A motor's holding brake grips a friction disc. This part ties that disc to the shaft, while the disc slides a few tenths of a millimetre.

Stations count from a 30 mm shaft shoulder, toward the rear:
- shaft seat 24.98 mm, with an 8 mm key standing 3 proud;
- retaining ring groove from 20.2;
- disc from 12.2 to 17.2; its driven part lies in the middle of that and thins from 4 to 2.4 mm toward the bore;
- behind it, from 17.2, a steel ring with a 49 mm bore that does not turn;
- in front, a fixed plate with a 65 mm bore.

At assembly a 47 mm bearing passes through the disc's opening, so the disc's drive must lie outside that. The disc is a phenolic lining and bears little pressure. The rotor is lowered in from the front, and the part must find the disc blind. Torque is 15 N m. Make 6,000 a year.

Soft disc material asks for many teeth. Eighteen teeth, 49.5 mm at the root and 55 at the tip, share 15 / 0.026 = 577 N. With 2 mm of length engaged, and 1.5 mm of flank left between the rounded corners, that is about 11 MPa if all bear. The root circle also keeps the disc's opening wider than the 47 mm bearing.

Such a shape with a keyway would be slow to cut, but it presses straight from powder. So it is sintered steel, with only the 25 mm bore ground. Tooth corners are rounded by 0.8 mm, which suits the punches and the disc.

The teeth end at 16 mm, 1.2 short of the steel ring behind the disc, whose bore they would not pass. From there a 40 mm neck runs on to 20 mm, 0.2 short of the retaining ring.

The teeth have a 0.6 mm chamfer at the rear end, where they enter the disc.

The model, in CadQuery:

```python
"""Brake hub."""

import math
import cadquery as cq

HUB_BORE = 25
KEY_W = 8
HUB_KEY_DEPTH = 3.3
HUB_L = 20
HUB_TEETH_L = 16
HUB_NECK_D = 40
HUB_LEAD_IN = 0.6
HUB_TEETH, HUB_ROOT_D, HUB_TIP_D, HUB_ROOT_W, HUB_TIP_W, HUB_TOOTH_R = 18, 49.5, 55, 5, 3, 0.8  # the rear bearing passes through the disc with 1.5 a side


def polar(r, angle):
    return r * math.cos(math.radians(angle)), r * math.sin(math.radians(angle))


def hub_teeth():
    """Corners of the outline of the hub's teeth."""
    corners = []
    for k in range(HUB_TEETH):
        for d, width, side in ((HUB_ROOT_D, HUB_ROOT_W, -1), (HUB_TIP_D, HUB_TIP_W, -1), (HUB_TIP_D, HUB_TIP_W, 1), (HUB_ROOT_D, HUB_ROOT_W, 1)):
            corners.append(polar(d / 2, k * 360 / HUB_TEETH + side * math.degrees(math.asin(width / d))))
    return corners


def hub_bore():
    keyway = cq.Workplane("XY").box(HUB_BORE / 2 + HUB_KEY_DEPTH, KEY_W, HUB_L, centered=(False, True, False))
    return cq.Workplane("XY").circle(HUB_BORE / 2).extrude(HUB_L).union(keyway)


def toothed_ring():
    """The hub's teeth, chamfered at the end that enters the disc."""
    return (
        cq.Workplane("XY")
        .polyline(hub_teeth())
        .close()
        .extrude(HUB_TEETH_L)
        .edges("|Z")
        .fillet(HUB_TOOTH_R)
        .faces(">Z")
        .edges()
        .chamfer(HUB_LEAD_IN)
    )


neck = cq.Workplane("XY").circle(HUB_NECK_D / 2).extrude(HUB_L)
hub = toothed_ring().union(neck).cut(hub_bore())

result = hub
```
